Each arm of a folding quadcopter hinges on a fixed root in the hub. 200 a year.

Datum: hinge pin's axis; x outward, z up.
- Held between two plates 30 mm apart. On both faces, M3 screws at x = -86 and -60, y = ±8, and 3 mm dowels at the same x, y = 0.
- Hinge pin: 6 mm, 25 long, across the arm, with an M4 screw in each end.
- The arm's tongue is 16 wide and folds 90 degrees down. Its tail reaches x = -20 and has a flat underside at z = -9, which needs a stop when the arm is level.
- A hand-turned sleeve, M30 x 1.5, engages from x = -34.5 to -22.5. Its skirt, bore 31, slides back to x = -52 over a 28.5 x 1.5 O-ring at x = -39.5.
- Two 4 mm leads and a 3 mm one pass inside, with connectors 6 across.
- Load: 106 N upward at x = 324.

Nearly everything here is round about the arm's line, so the root is turned from 6061 bar and then milled. A 16 mm bore passes the leads and their connectors.

The inner end is a 38 mm collar with flats 30 mm apart for the plates, tapped M3 from both sides. Between the screw rows it is turned down to 24 mm to save weight. Even if the outer row took no share, the bending there is at most 106 x 406 = 43,000 N mm, or 40 MPa.

A 30.9 mm land guides the sleeve's skirt, with the O-ring's groove beside the thread. The outer end is a fork with a 16.1 mm slot. Its floor at z = -9 stops the arm's tail, and beyond x = -13 the slot is open below, so that arm and leads can swing down. The ears are flatted to 25 mm, so the pin's screws seat at its ends.

CAD program (CadQuery, mm):

```python
"""Arm root."""

import math
import cadquery as cq

AFT = (0, 1, 0)
PITCH = {2: 0.4, 2.5: 0.45, 3: 0.5, 4: 0.7}  # ISO 261 coarse
PIN_PRESS = -0.02
DOWEL = (3, 8)
LEAD = 0.4  # lead-in chamfer of seats and journals
PLATE_GAP = 30
PIN_D = 6
PIN_L = 25
PIN_FLAT_X = -4.5
ROOT_BORE, ROOT_END, ROOT_TIP = 16, -90, 9.5
COLLAR_D, COLLAR_W, COLLAR_X, COLLAR_END, WAIST_D = 38, 8, (-86, -60), -54, 24
FLAT_END = COLLAR_END + 3
ROOT_SCREWS, ROOT_TAP = [(x, y) for x in COLLAR_X for y in (-8, 8)], 7
ROOT_DOWELS = [(x, 0) for x in COLLAR_X]  # they set the root between the plates, and back the grip of its screws
LAND_D, LAND_END = 30.9, -37.5
ORING_X = -39.5
ORING_GROOVE_D = 28.6
ORING_GROOVE_W = 2
LOCK_THREAD = 30
THREAD_FROM = -34.5
THREAD_TO = -22.5
RELIEF_D = 27.8
FORK_D, SLOT_W, SLOT_END, SLOT_FLOOR, SLOT_OPEN, SLOT_R = 28, 16.1, -22, -9, -13, 3


def hole(at, along, d, depth):
    return cq.Workplane(cq.Plane(origin=at, normal=along)).circle(d / 2).extrude(depth)


def tapped(at, along, d, depth):
    """A blind thread, with the tap drill's run-on under it."""
    return hole(at, along, d, depth).union(hole(at, along, d - PITCH[d], depth + 3 * PITCH[d]))


def span(x, y, z):
    """A block between two values on each axis."""
    return (
        cq.Workplane("XY", origin=(min(x), min(y), min(z)))
        .box(abs(x[1] - x[0]), abs(y[1] - y[0]), abs(z[1] - z[0]), centered=False)
    )


ROOT_OUTSIDE = [
    (COLLAR_D / 2, ROOT_END), (COLLAR_D / 2, COLLAR_END), (LAND_D / 2, COLLAR_END),
    (LAND_D / 2, LAND_END - LEAD), (LOCK_THREAD / 2, LAND_END), (LOCK_THREAD / 2, THREAD_TO - 1), (FORK_D / 2, THREAD_TO), (FORK_D / 2, 0)]
ROOT_TIP_R = math.sqrt((FORK_D / 2) ** 2 - ROOT_TIP**2)
ROOT_GROOVES = [(WAIST_D, COLLAR_X[0] + COLLAR_W / 2, COLLAR_X[1] - COLLAR_W / 2),
                (ORING_GROOVE_D, ORING_X - ORING_GROOVE_W / 2, ORING_X + ORING_GROOVE_W / 2), (RELIEF_D, LAND_END, THREAD_FROM)]

root = (
    cq.Workplane("XZ")
    .polyline([(ROOT_TIP, ROOT_TIP_R), (ROOT_TIP, ROOT_BORE / 2), (ROOT_END, ROOT_BORE / 2), *[p[::-1] for p in ROOT_OUTSIDE]])
    .threePointArc((ROOT_TIP / 2, math.sqrt((FORK_D / 2) ** 2 - (ROOT_TIP / 2) ** 2)), (ROOT_TIP, ROOT_TIP_R))
    .close()
    .revolve(360, (0, 0, 0), (1, 0, 0))
)
for d, start, end in ROOT_GROOVES:
    root = root.cut(cq.Workplane("YZ", origin=(start, 0, 0)).circle(COLLAR_D).circle(d / 2).extrude(end - start))

for s in (1, -1):  # the flats between the centre plates
    root = root.cut(span((ROOT_END, FLAT_END), (-COLLAR_D, COLLAR_D), (s * PLATE_GAP / 2, s * COLLAR_D)))
    for x, y in ROOT_SCREWS:
        root = root.cut(tapped((x, y, s * PLATE_GAP / 2), (0, 0, -s), 3, ROOT_TAP))
    for x, y in ROOT_DOWELS:
        root = root.cut(hole((x, y, 0), (0, 0, s), DOWEL[0] + PIN_PRESS, PLATE_GAP))
    root = root.cut(span((PIN_FLAT_X, FORK_D), (s * PIN_L / 2, s * FORK_D), (-FORK_D, FORK_D)))  # for the head of the pin's screw

slot = (  # the arm's tail bears on its floor
    cq.Workplane("XY", origin=(SLOT_END + FORK_D, 0, SLOT_FLOOR))
    .box(2 * FORK_D, SLOT_W, FORK_D, centered=(True, True, False))
    .edges("|Z")
    .fillet(SLOT_R)
)
root = (
    root.cut(slot)
    .cut(span((SLOT_OPEN, FORK_D), (-SLOT_W / 2, SLOT_W / 2), (-FORK_D, 0)))
    .cut(hole((0, -FORK_D, 0), AFT, PIN_D, 2 * FORK_D))
)

result = root
```
